When someone pushes on a grip in a chiller's side panel, up to 60 N, the panel's upper edge must not give way inward, and no screws may hold it there. The sheet steel top cover has a side lip 15 mm deep that stops the edge on the outside; a piece under the cover, one each side and so 6,000 a year, must stop it on the inside. From the lip's inner face and the cover's underside, the panel's edge is 1 mm thick, stands 0.2 mm inward and ends 3 mm below the cover; along the side, the room runs from 20 to 315 mm from the cover's rear. The cover is lowered over both panels and then slid 15 mm forward.

Lip and guide together make a slot that takes the panel's edge. An angle of 1 mm DC01 is enough: punched, bent once, spot welded under the cover by its 16 mm flange, and powder coated with it.

The leg is 11 mm deep and leans 10° away from the lip. At its foot the slot is 2.9 mm wide, so the 1 mm edge enters easily when the cover comes down. At the panel's tip it has narrowed to about 1.5 mm, which leaves 0.3 mm between panel and guide before coating. An upright leg set as close would give no lead, and the fitter would have to line up both panels at once.

The guide is 280 mm long and the same all along. It therefore supports the panel over most of its upper edge, and does not hinder the last slide forward.

The model, in build123d:

```python
"""Cover guide. Spot welded under the top cover; the side panel's upper edge stands between its leaning leg and the cover's lip.

The origin lies on the cover's underside, 1 mm inward of the lip's inner face and 170 mm from the cover's rear. On either side +x points to the lip, and z is up.
"""

from math import radians, tan
from build123d import *

X = Vector(1, 0, 0)
Y = Vector(0, 1, 0)
Z = Vector(0, 0, 1)
SKIN = 1
GUIDE_L = 280
GUIDE_W = 16
GUIDE_H = 11
GUIDE_LEAN = 10


def across(axis, where):
    """The sketch plane square to X (y, z), Y (x, z) or Z (x, y)."""
    return Plane.YZ.offset(where) if axis == X else Plane.XZ.offset(-where) if axis == Y else Plane.XY.offset(where)


def outline(plane, points):
    """A sketch through corners (u, v) or (u, v, radius)."""
    with BuildSketch(plane) as sketch:
        Polygon(*[p[:2] for p in points], align=None)
        for u, v, r in (p for p in points if len(p) == 3):
            fillet(sketch.vertices().sort_by_distance((u, v, 0))[0], r)
    return sketch.sketch


def prism(axis, points, lo, hi, mode=Mode.ADD):
    extrude(outline(across(axis, min(lo, hi)), points), abs(hi - lo), dir=axis, mode=mode)


def fold(axis, line, t, lo, hi):
    """A bent strip, with its metal left of the line and inner radii of one thickness."""
    points = [Vector(p) for p in line]
    ways = [(b - a).normalized() for a, b in zip(points, points[1:])]
    near, far = [], []
    for p, a, b in zip(points, ways[:1] + ways, ways + ways[-1:]):
        q, bend = p + Z.cross(a + b) * (t / (1 + a.dot(b))), a.cross(b).Z
        radii = ((), ()) if abs(bend) < 1e-9 else ((2 * t,), (t,)) if bend > 0 else ((t,), (2 * t,))
        near.append((p.X, p.Y, *radii[0]))
        far.append((q.X, q.Y, *radii[1]))
    prism(axis, near + far[::-1], lo, hi)


with BuildPart() as part:
    fold(Y, [(-GUIDE_H * tan(radians(GUIDE_LEAN)), -GUIDE_H), (0, 0), (-GUIDE_W, 0)], SKIN, -GUIDE_L / 2, GUIDE_L / 2)

result = part.part
```
